A pipe crawler measures its travel with an 80 mm wheel that trails behind a hinge and is pressed on the pipe's bottom by a spring. This arm carries the wheel. Depending on the pipe, the wheel's centre runs 64 to 90.4 mm below the hinge, and it must be able to lift over 20 mm steps.

Taking the hinge as datum: the arm turns on a plain bush, 14 mm outside and 10 long. A fixed 8 mm stop pin stands 20 mm away, 17° below the rearward horizontal. The spring pulls on an M4 screw 28 mm above the hinge when the arm slopes 10° down. The wheel runs on a shoulder screw with an M8 thread. An M8 × 1 pick-up must face the wheel's ring of holes, 28 mm from its centre. Water and grit everywhere; ten a year.

All the interfaces lie in one plane, so the arm is a flat profile, laser-cut from 10 mm aluminium 6061-T6 and then drilled and tapped. The thickness matches the bush.

I put the wheel 195 mm from the hinge. Over the range of pipes the arm then slopes between 19° and 28°. When the crawler backs against a step, the step's edge pushes the wheel up only if the step is lower than 40 × (1 − drop/195), where the drop is the depth of the wheel's centre below the hinge: 26.9 mm at a drop of 64, and 21.5 mm at 90.4, which leaves some room for friction in the bushes. With the wheel at 170 mm the limit in the deepest pipe would be 18.7 mm, and the arm would jam on a 20 mm step; it would fall 1.3 mm short.

A curved slot round the stop pin limits the swing, so no separate stops are needed. It is 8.3 mm wide on a 20 mm radius and lets the arm move 15° each way, from 2° to 32° below level. At the lower end the wheel's centre is 103.8 mm down, which leaves 13.4 mm in the deepest pipe.

A short lug beside the hinge takes the spring's screw. The pick-up's thread sits 167 mm out, on the wheel's hole circle.

The model, in build123d:

```python
"""Odometer arm. The hinge is the origin; x points to the wheel, y down."""

import math
from build123d import *

UP = (0, 0, 1)
BUSH_D = 14
LINK_T = 10
ODO_ARM = 195  # in the deepest pipe, an arm under 181 jams on steps of 20
ODO_TAIL = 28
ODO_STOP = 20
ODO_RANGE = (-8, 22)
ODO_HOLE_R = 28
ODO_SLOPE = 10.16  # the arm's slope when the spring's screw stands right above the hinge


def polar(r, angle):
    return r * math.cos(math.radians(angle)), r * math.sin(math.radians(angle))


def turn(point, angle):
    c, s = polar(1, angle)
    return point[0] * c - point[1] * s, point[0] * s + point[1] * c


def neighbours(points):
    for before, here, after in zip([points[-1], *points], points, [*points[1:], points[0]]):
        at = Vector(here[:2])
        yield at, (Vector(before[:2]) - at).normalized(), (Vector(after[:2]) - at).normalized(), here[2] if len(here) > 2 else 0


def outline(*points):
    """A sketch on XY through (x, y), or (x, y, radius) for a rounded corner."""
    ends, edges = [], []
    for at, back, on, radius in neighbours(points):
        half = math.radians(back.get_angle(on)) / 2
        reach = radius / math.tan(half) if radius else 0
        ends.append((at + back * reach, at + on * reach))
        if radius:
            edges.append(Edge.make_three_point_arc(ends[-1][0], at + (back + on).normalized() * radius * (1 / math.sin(half) - 1), ends[-1][1]))
    edges += [Edge.make_line(a[1], b[0]) for a, b in zip(ends, [*ends[1:], ends[0]]) if (a[1] - b[0]).length > 1e-6]
    return Face(Wire(edges))


def half_section(*points):
    """The sketch of a turned piece on XZ through (r, z), or (r, z, chamfer)."""
    path = []
    for at, back, on, chamfer in neighbours(points):
        path += [at + back * chamfer, at + on * chamfer] if chamfer else [at]
    return Face(Wire.make_polygon([(p.X, 0, p.Y) for p in path]))


def bore(spots, way, *wall):
    """Cuts a round hole at each spot of a face that looks along way; wall is (diameter, depth) from the mouth down."""
    closed = [(wall[-1][0] / 2, -wall[-1][1]), (0, -wall[-1][1])] if wall[-1][0] else [(0, -wall[-1][1])]
    cutter = Solid.revolve(half_section((0, -wall[0][1]), *((d / 2, -z) for d, z in wall[:-1]), *closed), 360, Axis.Z)
    with Locations(*(Plane(spot, z_dir=way).location for spot in spots)):
        add(cutter, mode=Mode.SUBTRACT)


def drill(spots, way, d, depth):
    bore(spots, way, (d, 0), (d, depth))


half = (ODO_RANGE[1] - ODO_RANGE[0]) / 2 - 0.4
with BuildPart() as arm:
    with BuildSketch() as blank:
        add(outline((-14, -14, 13), (ODO_ARM + 13, -13, 12), (ODO_ARM + 13, 13, 12), (-14, 14, 13)))
        SlotCenterPoint(turn((0, ODO_TAIL / 2), -180 - ODO_SLOPE), turn((0, ODO_TAIL), -180 - ODO_SLOPE), 14)
        fillet([corner for corner in blank.vertices() if math.hypot(corner.X, corner.Y) < ODO_STOP and math.isclose(abs(turn((corner.X, corner.Y), 180 + ODO_SLOPE)[0]), 7, abs_tol=0.01)], 3.5)
        SlotArc(Edge.make_three_point_arc(*(polar(ODO_STOP, k * half) for k in (-1, 0, 1))), 8.3, mode=Mode.SUBTRACT)
    extrude(amount=LINK_T)
    drill([(0, 0, LINK_T)], UP, BUSH_D, LINK_T)
    drill([(ODO_ARM, 0, LINK_T)], UP, 8, LINK_T)
    drill([(ODO_ARM - ODO_HOLE_R, 0, LINK_T)], UP, 8, LINK_T)  # M8 x 1 for the encoder
    drill([(*turn((0, ODO_TAIL), -180 - ODO_SLOPE), LINK_T)], UP, 4, LINK_T)

result = arm.part
```
